- Purpose: holds the end of a 3 mm wire stay on the side of a thin slide tube in a trombone.
- Tube: 16 mm outside, wall under 0.5 mm, honed inside to a close sliding fit. It can't be drilled or dented.
- Wire: square to the tube, pointing at its axis. Its end stops 3 mm from the tube's surface; on two of the three posts it starts to bend 14 mm from that surface.
- Load: 10 N sideways from a second tube, 23 mm away at the wire's far end.
- The joint to the tube is made by torch and stays in view.
- Three per instrument, 450 a year.

Nothing may pierce the tube, so the post sits on its surface and is soft-soldered there. The foot decides the strength. The load gives 10 x 23 = 230 N·mm. On a foot as slim as the 4.5 mm barrel the solder would see about 26 MPa, too much for a metal that creeps. Spread to 9.5 mm, it sees under 3 MPa. The foot is coped to the 16 mm tube with 0.05 mm for solder, so it touches all round.

From the foot a short cone leads to the barrel, which ends 8 mm from the tube, well before the wire's bend. A 3.1 mm hole, 5 mm deep, takes the wire and leaves a solid 3 mm floor that sets where it stops. A small bead finishes the mouth.

I turn it from nickel silver bar, which resists sweat, and cope the foot on the mill.

The model, in OpenSCAD:

```openscad
// Post.

$fn = 96;

SOLDER = 0.1;
BEAD = 1.5;
F_OUTER = 16;
POST_FOOT = 9.5;
POST_D = 4.5;
POST_LENGTH = 8;
POST_DEPTH = 5;
STAY_WIRE = 3;

eps = 0.01;

// A seat for a tube that crosses the piece's axis at z, below it (side -1) or above it (1).
module cope(radius, z, side) {
    r = radius + SOLDER / 2;
    translate([0, 0, z + side * r])
        rotate([0, 90, 0])
            cylinder(r = r, h = 40, center = true, $fn = 192);
}

foot = POST_FOOT;
length = POST_LENGTH;
depth = POST_DEPTH;

// The bead is an arc that stands proud of the post by bead_rise.
bead_rise = BEAD / 5;
bead_r = (pow(BEAD / 2, 2) + pow(bead_rise, 2)) / (2 * bead_rise);
bead_x = POST_D / 2 + bead_rise - bead_r;
bead_angle = asin(BEAD / 2 / bead_r);
bead_steps = 24;

module part() {
    rotate_extrude()
        polygon(concat(
            [
                [0, -2],
                [foot / 2, -2],
                [foot / 2, 0.6],
                [foot / 2 - 1, 0.6],
                [POST_D / 2, 2],
                [POST_D / 2, length - BEAD]
            ],
            [
                for (i = [1 : bead_steps - 1])
                    let (a = bead_angle * (2 * i / bead_steps - 1))
                    [bead_x + bead_r * cos(a), length - BEAD / 2 + bead_r * sin(a)]
            ],
            [
                [POST_D / 2, length],
                [0, length]
            ]
        ));
}

module bore() {
    translate([0, 0, length - depth])
        cylinder(d = STAY_WIRE + SOLDER, h = depth + eps);
}

difference() {
    part();
    bore();
    cope(F_OUTER / 2, 0, -1);
}
```
